When a breaker pole opens a short circuit, the arc must leave the moving contact and travel into a stack of splitter plates. This conductor guides its rear end.

x is the distance in front of the mounting rail's face, y the height above the case's lower end.
- Connection: the underside of a bimetal strip, 5 mm wide, at y = 68.4 from x = 4 forward. This point joins the upper terminal directly, ahead of the pole's heater.
- The open contact arm ends at x = 21, y = 53 to 55.5. The fixed contact's face is at y = 44, x = 22.6 to 26.6.
- Splitter plates stand upright from y = 19.5 to 35. The rearmost has its back at x = 4.5, and one short arc must burn between it and this part.
- A barrier toward the rail ends at x = 2.55, and a case stop lies at y = 19.9.
- Side liners leave 8.2 mm.
- Prospective current 15 kA, until the arc goes out.
- Make 900,000 a year.

The arc follows a continuous metal edge, so one bent strip runs from the bimetal's root to the foot of the stack. It is steel, which melts at a higher temperature than copper. A progressive die forms it from 0.8 mm strip, and copper plating helps the brazed joint at the top.

- **Catching the arc:** an upright face at x = 18.4 stands 2.6 mm behind the open arm. Once the arc jumps there, the current reaches the terminal without passing through the heater.
- **Stretching it:** below the arm the strip slopes back at 37°, away from the fixed contact, so the arc grows longer as it moves down.
- **Feeding the stack:** the last leg stands 1.1 mm behind the rearmost plate and runs down to y = 20, along nearly the plate's full height. It also just clears the barrier behind it.
- **Width:** 8 mm, which nearly fills the 8.2 mm between the liners.
- **Bends:** 1 mm inside radius, a little over the thickness.

The part in build123d (millimetres):

```python
"""Arc runner."""

from build123d import *

HEIGHT = 90
SHUTTER_Y = 86.2
SCREW_TIP = 24.6
BEND_R, PLATE_X, SHELF_Y, LEG_Y = 1, SCREW_TIP - 0.6, 74.2, 15.6
STRIPS = {
    "cage": ([(25.7, 3.7), (25.7, -5.8), (14.4, -5.8), (14.4, 5.8), (27.72, 5.8), (27.72, -5)], 2, 9),
    "upper": ([(PLATE_X, SHUTTER_Y), (PLATE_X, SHELF_Y), (17.2, SHELF_Y), (12.6, 69.6), (4, 69.6)], 1.2, 8),
    "lower": ([(PLATE_X, HEIGHT - SHUTTER_Y), (PLATE_X, LEG_Y), (37, LEG_Y)], 1.2, 8),
    "yoke": ([(40.4, 41.5), (28, 41.5), (28, 23.5), (40.4, 23.5)], 1, 12),
    "carrier": ([(33, 42.5), (21, 42.5), (21, 38.5), (26.5, 36.5)], 1, 6),
    "runner": ([(4, 68), (11, 68), (18, 61), (18, 53), (3, 41.8), (3, 20)], 0.8, 8)}


def strip_section(line, t, play=0):
    with BuildSketch(mode=Mode.PRIVATE) as section:
        with BuildLine():
            FilletPolyline(line, radius=BEND_R + t / 2)
        trace(line_width=t + 2 * play)
    return section.sketch


def strip(line, t, width):
    section = strip_section(line, t)
    with BuildPart() as part:
        extrude(section, width / 2, both=True)
    return part.part


result = strip(*STRIPS['runner'])
```
